The small secondary reflector of a spacecraft's dish is a 1 mm aluminium shell with an open back, and it wants a light cover that keeps sunlight out of that hollow. The shell ends in a flat rim between radii 210 and 240 mm, held by M5 screws into six rods at radius 225, at 103°, 113°, 223°, 233°, 343° and 353°; the cover has to share those screws, since nothing else can be drilled. It sees vacuum, full sun and deep shade, nothing limits its height, and only one is made.

Sharing the reflector's screws means sharing its rim, so the cover ends in the same flat ring out to 240 mm, with six 5.5 mm holes at radius 225. Each screw clamps both rims to its rod and no extra fixing is needed.

Above the rim it rises 130 mm as a paraboloid. A flat 1 mm disc of this width would drum near 60 Hz during launch and buckle once it's about 1 K warmer than its rim; a dome is stiff at the same thickness, and together with the reflector it makes a closed shell.

A round shape with an even wall suits spinning, which for one piece needs a simple former and no die. 5052-H32 spins well, and being aluminium it grows with the shell it's screwed to. It's painted grey outside.

The 6 mm hole left at the crown vents the space between the two shells on the way up.

The part in FreeCAD (millimetres):

```python
"""Nose cap, drawn crown down: the crown's inside is at z = 0, and the rim's seat on the reflector at z = 130.
It's turned over about x when fitted, so its holes are drawn at -y and then meet the rods."""

import math
import FreeCAD as App
import Part
from FreeCAD import Vector

CLEAR = {3: 3.4, 4: 4.5, 5: 5.5, 6: 6.6, 8: 9}  # clearance holes by thread


def polar(r, angle):
    return r * math.cos(math.radians(angle)), r * math.sin(math.radians(angle))


SUB_R, SUB_RIM, SUB_T, CAP_H = 210, 30, 1, 130  # the secondary reflector's radius inside its rim, rim width and wall, which the cap shares; the cap's height
ROD_ANGLES = (108, 228, 348)
ROD_TOPS = [polar(225, angle + side * 5) for angle in ROD_ANGLES for side in (1, -1)]


def holes(part, points, d, z, depth):
    """Holes of diameter d in the part, from height z upward (downward for a negative depth)."""
    return part.cut([Part.makeCylinder(d / 2, abs(depth), Vector(x, y, z), Vector(0, 0, depth)) for x, y in points])


def spun_wall(mandrel, t):
    """The section, on XZ, of a wall of thickness t outside the edges of a mandrel."""
    outside = []
    ends = []
    for edge in mandrel:
        first, last = edge.FirstParameter, edge.LastParameter
        params = (first, (first + last) / 2, last)
        ways = [edge.tangentAt(p) for p in params]
        start, middle, end = [edge.valueAt(p) + Vector(way.z, 0, -way.x) * t for p, way in zip(params, ways)]
        if isinstance(edge.Curve, Part.BezierCurve):
            # the middle pole is where the end tangents meet
            along = (end - start).cross(ways[2]).y / ways[0].cross(ways[2]).y
            curve = Part.BezierCurve()
            curve.setPoles([start, start + ways[0] * along, end])
        elif isinstance(edge.Curve, Part.Circle):
            curve = Part.Arc(start, middle, end)
        else:
            curve = Part.LineSegment(start, end)
        outside.append(curve.toShape())
        ends.append((edge.valueAt(first), start, edge.valueAt(last), end))
    first_side = Part.makeLine(ends[0][1], ends[0][0])
    last_side = Part.makeLine(ends[-1][2], ends[-1][3])
    return Part.Face(Part.Wire(mandrel + [last_side] + outside[::-1] + [first_side]))


def flanged(curve, depth, r):
    """A mandrel's curve, turned over into a flat rim at depth that ends at r."""
    end, way = curve.valueAt(curve.LastParameter), curve.tangentAt(curve.LastParameter)
    angle = math.atan2(way.z, way.x)
    flat = end.x + (depth - end.z) / math.tan(angle / 2)
    turn = (depth - end.z) / (1 - math.cos(angle))
    middle = Vector(flat - turn * math.sin(angle / 2), 0, depth - turn * (1 - math.cos(angle / 2)))
    arc = Part.Arc(end, middle, Vector(flat, 0, depth)).toShape()
    return [curve, arc, Part.makeLine(Vector(flat, 0, depth), Vector(r, 0, depth))]


def bowl(hole_r, r, depth, rim, turn=8):
    """The mandrel of a paraboloid with a flat rim; the bowl's radius and depth are to where the two would meet."""
    rise = lambda x: depth * (x / r) ** 2
    slope = math.atan(2 * depth / r)
    end = r - turn * math.tan(slope / 2) * math.cos(slope)
    curve = Part.BezierCurve()
    curve.setPoles([
        Vector(hole_r, 0, rise(hole_r)),
        Vector((hole_r + end) / 2, 0, depth * hole_r * end / r**2),
        Vector(end, 0, rise(end)),
    ])
    return flanged(curve.toShape(), depth, r + rim)


def nose_mandrel():
    return bowl(3, SUB_R, CAP_H, SUB_RIM, 4)


def make_nose_cap():
    cap = spun_wall(nose_mandrel(), SUB_T).revolve(Vector(0, 0, 0), Vector(0, 0, 1), 360)
    return holes(cap, [(x, -y) for x, y in ROD_TOPS], CLEAR[5], CAP_H, -2 * SUB_T)


result = make_nose_cap()
Part.show(result)
```
